Each trolley of a prize crane rolls on four plastic wheels, joined in pairs by two of these shafts.
- Two ball bearings with 8 mm bores sit in the trolley's side walls, whose outer faces are 114 mm apart.
- A wheel goes on each end. Its hub starts 1.1 mm outside the wall and is 31 mm long, with a bore of 8.03 mm.
- An M3 set screw in each hub, 28.1 mm from the wall, must pass on the drive.
- The wheels run on their rails 17 mm from the walls. One wheel carries up to 22 N.
- Drive: 0.12 N m at most, at 100 rpm, in both directions.
- The shaft is pushed in from one side through both bearings.
- Dusty indoor air. 16,000 a year.

The bearings set the diameter at 8 mm, and the load hardly uses it: 22 N at 18.4 mm from the bearing's middle gives 0.4 N m, or 8 MPa. So the cheapest good answer is ground shaft, bought to size and cut to length. It fits the bearings as it comes.

At 178 mm it stands 32 mm out of each wall and ends almost flush with the hubs. It has the same diameter all along, because it has to pass through both bearings from one side. Chamfers of 0.4 mm lead it in.

A set screw on a round, hard shaft would slip and raise a burr. Each end therefore has a flat 8 mm long and 0.5 mm deep. It is 3.9 mm wide, enough for the M3 screw, which stands in the middle of its length. At 3.5 mm from the axis, 0.12 N m asks for 34 N there.

The part in OpenSCAD (millimetres):

```openscad
// Trolley axle.

$fn = 96;

AXLE_D = 8;
AXLE_CHAMFER = 0.4;
AXLE_FLAT = 3.5;
SET_SCREW_IN = 4;
TROLLEY_W = 114;
AXLE_PAST = 32;
over_plates = TROLLEY_W;

axle_l = over_plates + 2 * AXLE_PAST;

module chamfered_rod(d, l, c) {
    rotate_extrude()
        polygon([
            [0, -l / 2],
            [d / 2 - c, -l / 2],
            [d / 2, -l / 2 + c],
            [d / 2, l / 2 - c],
            [d / 2 - c, l / 2],
            [0, l / 2]
        ]);
}

module axle() {
    difference() {
        chamfered_rod(AXLE_D, axle_l, AXLE_CHAMFER);
        // flats for the set screws
        for (way = [1, -1])
            translate([0, AXLE_FLAT + AXLE_D / 2, way * axle_l / 2])
                cube([2 * AXLE_D, AXLE_D, 4 * SET_SCREW_IN], center = true);
    }
}

axle();
```
